- The moving half of a drone arm's fold joint. Datum: the arm's axis, level with the hinge pin; x points outboard, z up.
- Pin: upright at y = −33, in a 7.94 mm bush. The fixed half's lugs leave z = −34 to 5 free.
- The fixed half has a half shell on the +y side, x = 9 to 48, 50 mm outside. The two shells meet on a face that slants from y = −0.6 to 0.6.
- A locking collar squeezes both shells on a cone, 51 mm at x = 33 to 48.8 mm at x = 48. It screws on by M48 × 3 from x = 63 and may go 5 mm further in. A 45 × 2 mm O-ring at x = 52 brakes it.
- Arm tube: 40 mm, with a 1.5 mm flange on its end, seated at x = 12.
- Load: 150 N upward at x = 311. Folds 130°.
- Outdoors, wet; 1,600 a year.

The lift puts 150 N × 311 mm = 47 N m on this joint. The knuckle fills the height between the lugs, 38.5 mm with 0.5 mm of play, because a tall knuckle lowers the side forces on the pin. Its edges are chamfered so that it slides in between the lugs.

I mould it in PA6-GF30, which is stiff, and this volume pays for the tool. A solid knuckle would sink and warp, so two cells core it from the side, with a wall of about 2.5 mm between them. They leave it closed on the other faces, a box that resists twisting.

The tube's socket runs from x = 12 to 86, so the tube itself reaches into the half shell and stiffens it. A core that long needs draft, which would leave the tube loose, so the socket is moulded undersize and bored to 40.2 mm. Thread and O-ring groove are also cut on the lathe. The thread begins at x = 58, which gives the collar its 5 mm of reserve. Two 4.1 mm rivet holes at x = 22 set the tube's angle.

CAD program (build123d, mm):

```python
"""Hinge tip. The motor's half of the fold: the knuckle, the half shell on its side and a threaded socket, bored for the outer tube."""

from build123d import *

LEAD_IN = 0.5
OUTER_D = 40
OUTER_PLAY = 0.2
HINGE_OFFSET = 33
SHELL_D = 50
SHELL_START = 9
SHELL_END = 48
SCARF = 0.6
CONE_D, DRAW_UP = (51, 48.8), 5  # the collar can go so much further up the cone, which takes up 0.7 mm of diameter
LUG_R = 8.5
LUG_TOP = 10
LUG_FOOT = -40
TOP_LUG_T = 5
FOOT_LUG_T = 6
CLEVIS_PLAY = 0.5
KNUCKLE_LEAD = 0.7
KNUCKLE_TOP, KNUCKLE_FOOT = LUG_TOP - TOP_LUG_T - CLEVIS_PLAY, LUG_FOOT + FOOT_LUG_T
KNUCKLE_END, KNUCKLE_BACK = 28, -11
CELL_XS, CELL_FLOORS, CELL_ZS, CELL_SINK = (7, 12.8, 25.3), (-29.5, -14), ((-29.5, -18.5), (-16, 0.2)), 1.5  # two cells make the knuckle a closed box against twisting
BUSH_D = 8
DRAFT = 0.6
LOCK_THREAD = 48
LOCK_START = 63
TIP_THREAD, TIP_END = LOCK_START - DRAW_UP, 86
LOCK_RING_X = 52
LOCK_GROOVE = (45.3, 2.5)
TIP_STOP, TIP_WAIST, TIP_CORE = 12, 26, 39  # the outer tube runs on into both half shells
TIP_RIVET_X = 22
TIP_RIVET_ANGLES = (22, 60)
ARM_RIVET = 4
COLLAR_START = KNUCKLE_END + DRAW_UP
X, Y, Z = Vector(1, 0, 0), Vector(0, 1, 0), Vector(0, 0, 1)
CUT = Mode.SUBTRACT


def outline(points, plane=Plane.XY, radius=0):
    """A polygon, with its corners rounded."""
    with BuildSketch(plane) as sketch:
        Polygon(*points, align=None)
        if radius:
            fillet(sketch.vertices(), radius)
    return sketch.sketch


def blended(points, plane=Plane.XY):
    """A polygon; a corner that gives a third number is rounded with that radius."""
    with BuildSketch(plane) as sketch:
        Polygon(*[point[:2] for point in points], align=None)
        for x, y, radius in (point for point in points if len(point) == 3):
            fillet(sketch.vertices().sort_by_distance((x, y, 0))[0], radius)
    return sketch.sketch


def boss(d, start, way, length, taper=0, mode=Mode.ADD):
    """A round boss from a point along a direction."""
    with BuildSketch(Plane(start, z_dir=way)) as sketch:
        Circle(d / 2)
    extrude(sketch.sketch, amount=length, taper=taper, mode=mode)


def bore(d, start, way, depth, taper=0):
    boss(d, start, way, depth, taper, CUT)


def cross_hole(d, centre, way, reach=40):
    bore(d, Vector(centre) - way * reach, way, 2 * reach)


def lead_in(d, mouth, way, size=LEAD_IN):
    """A chamfer in the mouth of a bore."""
    bore(d + 2 * size, mouth, way, size + 0.2, 45)


def turned_along_x(points, mode=Mode.ADD):
    """An outline of (x, radius), revolved about x."""
    revolve(blended(points), Axis.X, mode=mode)


TIP_RIVET_WAYS = [(-Y).rotate(Axis.X, -angle) for angle in TIP_RIVET_ANGLES]
RIVET_PLAY = 0.1


def scarf_side(side):
    """All that lies on one side of the slanted face on which the two half shells meet."""
    return outline([(SHELL_START, -SCARF), (SHELL_END, SCARF), (SHELL_END, side * 45), (SHELL_START, side * 45)])


def round_pin(angle):
    return tuple(Vector(0, -HINGE_OFFSET) + Vector(LUG_R, 0).rotate(Axis.Z, angle))[:2]


def lug_outline(first, last, corners):
    """A lug: an arc round the pin between two angles, and its web through the corners."""
    with BuildSketch() as plan:
        with BuildLine():
            CenterArc((0, -HINGE_OFFSET), LUG_R, first, last - first)
            Polyline(round_pin(last), *corners, round_pin(first))
        make_face()
    return plan.sketch


def cone_at(x):
    """A point of the cone on which the collar squeezes the shells."""
    return x, (CONE_D[0] + (CONE_D[1] - CONE_D[0]) * (x - COLLAR_START) / (SHELL_END - COLLAR_START)) / 2


def knuckle_cells(grow=0):
    """They core the knuckle from the side: shallow beside the pin, and deep beyond it, where they sink into the shell."""
    shallow, deep, end = CELL_XS
    with BuildPart() as cells:
        for foot, top in CELL_ZS:
            for start, floor, inset in zip((shallow, deep), CELL_FLOORS, (-grow, 0.3 - grow)):
                corners = [(start - grow, foot + inset), (end - inset, foot + inset), (end - inset, top - inset), (start - grow, top - inset)]
                extrude(outline(corners, Plane.XZ.offset(-floor - grow), 1), amount=SHELL_D, dir=-Y, taper=-DRAFT)
        cross_hole(SHELL_D - 2 * (CELL_SINK + grow), (0, 0, 0), X)
    return cells.part


drilled = True

shell, thread, start, heel = SHELL_D / 2, LOCK_THREAD / 2, SHELL_START + 0.3, -HINGE_OFFSET - LUG_R
with BuildPart() as hinge:
    for side, face in ((1, KNUCKLE_TOP), (-1, KNUCKLE_FOOT)):
        extrude(lug_outline(80, 270, [(15, heel), (KNUCKLE_END, -29), (KNUCKLE_END, KNUCKLE_BACK), (start + 0.2, KNUCKLE_BACK), (start + 0.2, -26)]), amount=abs(face), dir=side * Z, taper=DRAFT)
        chamfer(hinge.faces().sort_by(Axis((0, 0, 0), side * Z))[-1].edges(), KNUCKLE_LEAD)
        bore(BUSH_D - 0.3, (0, -HINGE_OFFSET, face), -side * Z, abs(face), DRAFT)
    turned_along_x([(start, 0), (start, shell), (KNUCKLE_END + 2, shell), cone_at(COLLAR_START), cone_at(SHELL_END - 0.2), (SHELL_END + 0.5, thread - 0.3), (TIP_THREAD - 1, thread - 0.3), (TIP_THREAD, thread),
                    (TIP_END - 1.8, thread), (TIP_END, thread - 1.8), (TIP_END, 0)])
    turned_along_x([(start, 0), (start, TIP_CORE / 2), (TIP_WAIST, TIP_CORE / 2 - 0.2), (TIP_END, TIP_CORE / 2 + 0.4), (TIP_END, 0)], CUT)
    extrude(scarf_side(1), amount=SHELL_D, both=True, mode=CUT)
    add(knuckle_cells(), mode=CUT)
    if drilled:
        bore(OUTER_D + OUTER_PLAY, (TIP_STOP, 0, 0), X, TIP_END)
        lead_in(OUTER_D + OUTER_PLAY, (TIP_END, 0, 0), -X)
        turned_along_x([(LOCK_RING_X + x * LOCK_GROOVE[1] / 2, r) for x, r in ((-1, shell), (-1, LOCK_GROOVE[0] / 2), (1, LOCK_GROOVE[0] / 2), (1, shell))], CUT)
        cross_hole(BUSH_D, (0, -HINGE_OFFSET, 0), Z)
        for way in TIP_RIVET_WAYS:
            bore(ARM_RIVET + RIVET_PLAY, (TIP_RIVET_X, 0, 0), way, shell + 1)

result = hinge.part
```
